Battery packs slide by hand into a drone from the tail, and a pair of these carries and steers each pack, one along each lower edge. The pack is a smooth plastic case 120 mm wide and 275 mm long, weighs 3.66 kg, and must ride with its underside 3 mm above a 2 mm aluminium floor plate. The bay gives 275 mm of length; the plate has solid metal for fixing on a line 64.4 mm from the pack's mid-plane, at 30 and 104 mm either way from the guide's middle, and can be reached from below. A 4 g landing puts about 72 N on each guide, packs are changed many times a day, and 240 guides are needed a year.

Wear and smooth sliding matter here, since the load is small. Acetal slides dry on a plastic case, mills cleanly from bar and takes an M3 thread, so no nuts are needed.

The section is an L. A ledge 6 mm wide and 3 mm high carries the pack at its set height. A fence 8 mm wide and 8 mm high steers it, with 0.4 mm of play on each side. At 72 N the ledge sees less than 0.1 MPa.

The guide is 240 mm long. The fence has a 2 mm chamfer at both ends to lead the pack in. That steers it sideways only: if the ledge's ends were square 3 mm steps, a pack whose nose dips by more than its own 1.5 mm bevel would butt against them. So the ledge's top edge has a 2 mm chamfer at both ends too; with the bevel that makes 3.5 mm, enough even for a nose that lies on the plate.

Four M3 threads lie along the middle of the fence, over the plate's solid metal, with screws coming from below. The piece is the same end for end, so turned round it serves the pack's other edge.

The part in build123d (millimetres):

```python
"""Battery guide. z = 0 is the top of the floor plate; y = 0 is the fence's inner face, 60.4 mm from the pack's mid-plane."""

from build123d import *

GUIDE_L = 240
GUIDE_W = 14
GUIDE_H = 8
GUIDE_LEDGE = (6, 3)
GUIDE_PITCH = 104
GUIDE_HOLES = [(x, (GUIDE_W - GUIDE_LEDGE[0]) / 2) for x in (-GUIDE_PITCH, -30, 30, GUIDE_PITCH)]
UP = (Align.CENTER, Align.CENTER, Align.MIN)

ledge, lift = GUIDE_LEDGE
with BuildPart() as guide:
    with Locations((0, GUIDE_W / 2 - ledge)):
        Box(GUIDE_L, GUIDE_W, lift, align=UP)
    chamfer(guide.edges().group_by(Axis.Z)[-1].filter_by(Axis.Y), 2)  # lifts a pack's dipped nose onto the ledge
    with BuildSketch() as fence:
        Rectangle(GUIDE_L, GUIDE_W - ledge, align=(Align.CENTER, Align.MIN))
        chamfer(fence.vertices().group_by(Axis.Y)[0], 2)
    extrude(amount=GUIDE_H)
    with Locations(*GUIDE_HOLES):
        Hole(1.5)

result = guide.part
```
